Fourteen of these are needed a year to tie posts to rails at the corners of a robot's frame, from outside, so that the corners stay square. Post and rail meet at a right angle with flush outer faces, and each has a 6.2 mm slot for M5 nuts. Take the crossing of the two slot lines as datum: the post's end and the rail's outer edge lie 10 mm beyond it, and both slots run on inward. The frame must take a 250 N push indoors; assume that one joint may carry all of it.

A flat plate across the joint resists racking in its own plane, where even thin sheet is stiff. I laser-cut it from 3 mm 6061-T6 and anodise it; it needs no bend or machining.

One 5.5 mm hole sits on the crossing of the slots. Two more follow along each leg at 20 and 40 mm, so both the post and the rail are held at spaced points and cannot pivot about a single screw. The two long edges lie 10 mm outside the hole lines; the one along the rail is flush with the post's end and the rail's edge.

The legs are 60 mm long over all. A sloping edge joins their ends and fills the inner corner, where a plain L would bend most. The corners have a 2 mm radius for handling.

If one M5 screw took the full 250 N, the bearing stress would be 250 / (5 x 3) = 17 MPa. That is the direct force alone. A push 100 mm from the joint also twists it, and the rail's two screws, 20 mm apart, each take a further 250 x 100 / 20 = 1250 N, or 1250 / (5 x 3) = 83 MPa. The metal bears that, but the holes leave the screws 0.5 mm of play, so only friction keeps the corner square, and an M5 screw clamped with 5 kN holds about 0.15 x 5000 = 750 N. With one joint carrying the whole push, the plate slips and misses the need, and the twist grows with the distance. A diagonal brace must be added from post to rail, 200 mm along each from the corner. A push 700 mm along the post then loads the brace with about 1.41 x 250 x 700 / 200 = 1240 N, which two M5 screws at each end hold by friction.

CAD program (build123d, mm):

```python
"""Corner plate."""

from build123d import *

CELL = 20
M5_CLEAR = 5.5
JOINER_T, JOINER_R = 3, 2
CORNER_HOLES = [(0, 0), (CELL, 0), (2 * CELL, 0), (0, CELL), (0, 2 * CELL)]


def outline(corners, plane=Plane.XY):
    """A sketch through corners (x, y) or (x, y, radius)."""
    with BuildSketch(plane) as sketch:
        with BuildLine():
            Polyline(*[c[:2] for c in corners], close=True)
        make_face()
        for x, y, radius in (c for c in corners if len(c) == 3):
            fillet(sketch.vertices().sort_by_distance((x, y, 0))[0], radius)
    return sketch.sketch


CORNER_OUTLINE = [(x * CELL, y * CELL, JOINER_R) for x, y in ((-0.5, -0.5), (2.5, -0.5), (2.5, 0.5), (0.5, 2.5), (-0.5, 2.5))]
corners = CORNER_OUTLINE
thickness = JOINER_T
holes = {M5_CLEAR: CORNER_HOLES}

with BuildPart() as plate:
    extrude(outline(corners), thickness, dir=(0, 0, 1))
    for d, places in holes.items():
        with Locations(*places):
            Hole(d / 2)

result = plate.part
```
